This is the visible skin round the rear of a driverless carrier, 1,000 a year. Heights are from the floor, distances from the vehicle's centre.

The rear is an arc of 545 mm outside radius, and the sides are flat at 415 mm. The skin fills the gap between a bumper at 56 mm and a top cover at 190.5 mm. On each side it meets a panel that ends 262.5 mm behind the centre.

Behind it, a rail at 542 mm radius has M4 threads 17 degrees either side, 67 mm up. The side frames, at 412 mm, have M4 threads 285 mm back, 123 mm up. A charging socket 114 mm wide reaches from the top edge down to 105.5 mm. Two lamps, 18 mm high and spanning 20 degrees, sit under the top edge, 32 degrees either side; their lenses are glued to the back of the skin, which carries them. A 95 x 60 mm plate is glued on beside the socket. It must take knocks and come off for battery repair.

The skin curves in one direction only, so it can start flat. It is 3 mm ABS sheet, cut to outline, bent hot over a form and painted. A moulding tool for a piece 830 mm wide would be hard to pay back at 1,000 a year, and ABS gives under a knock where thin metal would dent.

The thickness fills the step between the 542 mm rail and the 545 mm body. The band is 134 mm high, with a 0.5 mm seam to the cover. It wraps about 90 mm onto each flat side, round corners of 13 mm outside radius.

Socket and lamps all sit in notches open at the top edge. The socket's notch is 115 mm wide and 85 mm deep. The lamps' notches have 14 mm corners.

Four M4 screws hold it: two low on the arc and one on each side. With the cover off and the two lamp leads unplugged, they release the whole band, lamps included.

CAD program (CadQuery, mm):

```python
"""Rear band, drawn with the vehicle's rear toward -y. The origin is on the floor under the vehicle's centre."""

import math
import cadquery as cq


def sin(a):
    return math.sin(math.radians(a))


def cos(a):
    return math.cos(math.radians(a))


def tan(a):
    return math.tan(math.radians(a))


SIDES = (1, -1)  # the vehicle's right, left
CLEAR = {3: 3.4, 4: 4.5, 5: 5.5, 6: 6.6, 8: 9, 10: 11}  # ISO 273 medium
BODY_R = 545
HALF_WIDTH = 415
SKIN = 3
BAND_Z = 56
COVER_Z = 190
WRAP_Y, BAND_ARC, BAND_CORNER_R = 263, 48, 13
WRAP_SCREW = (285, 123)
BAND_SCREW_ANGLE, BAND_SCREW_Z = 17, 67
LAMP_ANGLE, LAMP_SPAN, LAMP_H, LAMP_CORNER_R = 32, 20, 18, 14
MOUTH_W = 115
MOUTH_H = 85

BAND_APEX = BODY_R / cos(BAND_ARC)  # where the tangents at the ends of the band's arc meet
CORNER_Y = BAND_APEX - HALF_WIDTH * tan(BAND_ARC)
# the centre of the bend at each corner
BEND_X = HALF_WIDTH - BAND_CORNER_R
BEND_Y = CORNER_Y - BAND_CORNER_R * tan((90 - BAND_ARC) / 2)


def band_block(inset):
    """The full block inside the band's outer face, drawn in by the inset."""
    r = BODY_R - inset
    corner = BAND_CORNER_R - inset
    side = HALF_WIDTH - inset
    middle = (90 + BAND_ARC) / 2
    mid_x, mid_y = BEND_X + corner * sin(middle), -BEND_Y - corner * cos(middle)
    end_x, end_y = BEND_X + corner * sin(BAND_ARC), -BEND_Y - corner * cos(BAND_ARC)
    arc_x, arc_y = r * sin(BAND_ARC), -r * cos(BAND_ARC)
    return (
        cq.Workplane("XY", origin=(0, 0, BAND_Z))
        .moveTo(side, -WRAP_Y)
        .lineTo(side, -BEND_Y)
        .threePointArc((mid_x, mid_y), (end_x, end_y))
        .lineTo(arc_x, arc_y)
        .threePointArc((0, -r), (-arc_x, arc_y))
        .lineTo(-end_x, end_y)
        .threePointArc((-mid_x, mid_y), (-side, -BEND_Y))
        .lineTo(-side, -WRAP_Y)
        .close()
        .extrude(COVER_Z - BAND_Z)
    )


def band_notch(span, height, r, angle=0):
    """A notch in the band's upper edge, with sides square to the sheet."""
    return (
        cq.Workplane("XZ")
        .moveTo(BODY_R, COVER_Z)
        .rect(6 * SKIN, 2 * height)
        .revolve(span, (0, 0, 0), (0, 1, 0))
        .edges("%LINE")
        .edges("<Z")
        .fillet(r)
        .rotate((0, 0, 0), (0, 0, 1), angle - 90 - span / 2)
    )


width = MOUTH_W
height = MOUTH_H

piece = band_block(0).cut(band_block(SKIN))
piece = piece.cut(band_notch(2 * math.degrees(math.asin(width / 2 / (BODY_R - SKIN))), height, 3))

band_screw = (
    cq.Workplane("XZ", origin=(0, -(BODY_R + 1 - 2 * SKIN), BAND_SCREW_Z))
    .circle(CLEAR[4] / 2)
    .extrude(2 * SKIN)
)
for s in SIDES:
    piece = piece.cut(band_notch(LAMP_SPAN, LAMP_H, LAMP_CORNER_R, s * LAMP_ANGLE))
    piece = piece.cut(band_screw.rotate((0, 0, 0), (0, 0, 1), s * BAND_SCREW_ANGLE))

wrap_screws = (
    cq.Workplane("YZ")
    .moveTo(-WRAP_SCREW[0], WRAP_SCREW[1])
    .circle(CLEAR[4] / 2)
    .extrude(HALF_WIDTH + 1, both=True)
)
piece = piece.cut(wrap_screws)

result = piece
```
